We need the rear shell of a bone-shaped hand remote for children. Take x and y from the middle of the bone and z from its back, in mm. The front shell meets it at z = 6 with this outline: a bar 18.6 high, a round middle of radius 13.6, and four lobes of radius 7.8 at (±26.5, ±7). In the front are 1.6 pilot holes, z = 6 to 10.6, at (−26, −5) and (26, 5). A 0.8 board lies just under the joint, with clearance holes there, a corner notched by a 7 mm square about (−26.5, 7), and a coin cell 12.5 across at (−15.5, 0) whose face lies at z = 2.4. The cell's door is 2.3 thick, 14 across at the cell and 6.8 at its screw, hooks in toward the middle, and has a captive M2 by 8 screw at (−26.5, 7), seated at z = 1.7 and waisted for 4.9. Round the screw the door has a 6.4 boss up to z = 3.2. A 3 mm lamp centred at x = 0, z = 5.2 looks out of the lower long side. 100,000 a year.

A shallow cup in ABS does the job: moulded, 1.2 thick, with 1 degree of draft and a 1.5 radius round the back for the hand.

Two posts at the closing screws rise to z = 5.2 and carry the board, which the front then clamps. Their wells sink the heads of 2 by 6 screws to z = 4, so the tips end at 10, inside the pilot holes.

The door's opening follows its outline with 0.15 of gap. Near (−19, 9), where bar and lobe meet, it cuts into the side wall for about 3 mm and leaves only 0.7 there, and less in the rounding. From z = 2.4 up the wall is whole. Toward the middle the 1.2 wall stays whole, and the door's tongue hooks behind it.

The door's screw must hang free once loosened, so its brass insert starts 4.9 above the seat, at z = 6.6, and ends at 9.6. That is above the board, so a 6.4 boss rises through the board's notched corner, on a wider foot that ends just below the board. Under the insert the bore is 3.4 wide, room for the M2 thread.

A round notch in the rim takes the larger part of the lamp's opening.

The model, in CadQuery:

```python
"""Bone back."""

import math
import cadquery as cq

DRAFT = 1
BOSS_DRAFT = 0.6
SEAM = 0.1
SMALL_CLEAR, SMALL_WELL = 2.2, 4.4
CAPTIVE_WAIST = (1.4, 4.9)
INSERT_D, INSERT_L, INSERT_BOSS = 3, 3, 6.4  # the brass insert for the door's screw
THIN_BOARD = 0.8
PLAY = 0.2
LOBE_AT, LOBE_R, BAR_HALF, BONE_HUB_R = (26.5, 7), 7.8, 9.3, 13.6
BONE_SPLIT = 6
BONE_WALL = 1.2
BONE_EDGE = 1.5
COIN_X = -15.5
COIN = (12.5, 2)
BONE_SCREWS, BONE_SEAT, COIN_SCREW = [(-26, -5), (26, 5)], 4, (-26.5, 7)
COIN_WELL, COIN_BOSS = 1.7, (6.4, 3.2)  # the door's screw lies sunk
COIN_DOOR_T = 2.3
LAMP_AT = (-9.9, BONE_SPLIT - THIN_BOARD)
LAMP_D = 3


def polar(r, angle, about=(0, 0)):
    return about[0] + r * math.cos(math.radians(angle)), about[1] + r * math.sin(math.radians(angle))


def way(a, b):
    return math.degrees(math.atan2(b[1] - a[1], b[0] - a[0]))


def slope(angle):
    return math.tan(math.radians(angle))


BONE_BOARD_Z = BONE_SPLIT - THIN_BOARD


def turned(at, d, a, b, draft=0):
    """A round post or hole, d across at level a, narrowing by the draft on its way to level b."""
    if not draft:
        return cq.Solid.makeCylinder(d / 2, abs(b - a), cq.Vector(*at, min(a, b)))
    end = d / 2 - abs(b - a) * slope(draft)
    (low, r_low), (high, r_high) = sorted([(a, d / 2), (b, end)])
    return cq.Solid.makeCone(r_low, r_high, high - low, cq.Vector(*at, low))


def insert_end(seat):
    return seat + CAPTIVE_WAIST[1] + INSERT_L


def bone_body(inset, level):
    """From the split to a level, with draft."""
    split = cq.Plane(origin=(0, 0, BONE_SPLIT), xDir=(1, 0, 0), normal=(0, 0, -1))
    depth = BONE_SPLIT - level
    bar = cq.Workplane(split).rect(2 * LOBE_AT[0], 2 * (BAR_HALF - inset)).extrude(depth, taper=DRAFT)
    ends = cq.Workplane(split).rect(2 * (LOBE_AT[0] + 3.2 - inset), 2 * LOBE_AT[1]).extrude(depth, taper=DRAFT)
    body = bar.union(ends).union(turned((0, 0), 2 * (BONE_HUB_R - inset), BONE_SPLIT, level, DRAFT))
    for at in ((u * LOBE_AT[0], v * LOBE_AT[1]) for u in (-1, 1) for v in (-1, 1)):
        body = body.union(turned(at, 2 * (LOBE_R - inset), BONE_SPLIT, level, DRAFT))
    return body


def lamp_notch():
    """The lamp looks out between the halves."""
    width, rise = LAMP_D + 2 * SEAM, BONE_SPLIT - LAMP_AT[1]
    return (
        cq.Workplane("XZ", origin=(0, LAMP_AT[0], LAMP_AT[1] + rise / 2))
        .slot2D(rise + width, width, 90)
        .extrude(BONE_HUB_R + 1 + LAMP_AT[0])
    )


def coin_door(gap, height):
    """A band round the coin and the door's screw."""
    coin, r_coin = (COIN_X, 0), COIN[0] / 2 + 0.75 + gap
    r_screw = 3.4 + gap
    along = way(coin, COIN_SCREW)
    spread = math.degrees(math.acos((r_coin - r_screw) / math.dist(coin, COIN_SCREW)))
    return (
        cq.Workplane("XY")
        .moveTo(*polar(r_coin, along + spread, coin))
        .threePointArc(polar(r_coin, along + 180, coin), polar(r_coin, along - spread, coin))
        .lineTo(*polar(r_screw, along - spread, COIN_SCREW))
        .threePointArc(polar(r_screw, along, COIN_SCREW), polar(r_screw, along + spread, COIN_SCREW))
        .close()
        .extrude(height)
    )


back = (
    bone_body(0, 0)
    .faces("<Z")
    .edges()
    .fillet(BONE_EDGE)
    .cut(bone_body(BONE_WALL, BONE_WALL))
    .cut(lamp_notch())
)

ledge = BONE_BOARD_Z - SEAM
for at in BONE_SCREWS:
    back = back.union(turned(at, SMALL_WELL + 2, BONE_WALL, BONE_BOARD_Z, DRAFT))
back = back.union(turned(COIN_SCREW, 9.4, BONE_WALL, ledge, DRAFT))
back = back.union(turned(COIN_SCREW, INSERT_BOSS, ledge, insert_end(COIN_WELL), DRAFT))

back = back.cut(coin_door(1.5 * SEAM, COIN_DOOR_T + SEAM))
back = back.cut(turned(COIN_SCREW, COIN_BOSS[0] + 2 * PLAY, 0, COIN_BOSS[1]))

# Above the door's screw seat: room for the loosened screw's thread, then the insert's hole.
start = COIN_WELL + CAPTIVE_WAIST[1]
back = back.cut(turned(COIN_SCREW, INSERT_D + 0.4, start, COIN_WELL, -BOSS_DRAFT))
back = back.cut(turned(COIN_SCREW, INSERT_D, start, insert_end(COIN_WELL)))

for at in BONE_SCREWS:
    back = back.cut(turned(at, SMALL_WELL, BONE_SEAT, 0, -BOSS_DRAFT))
    back = back.cut(turned(at, SMALL_CLEAR, 0, BONE_SPLIT))

result = back
```
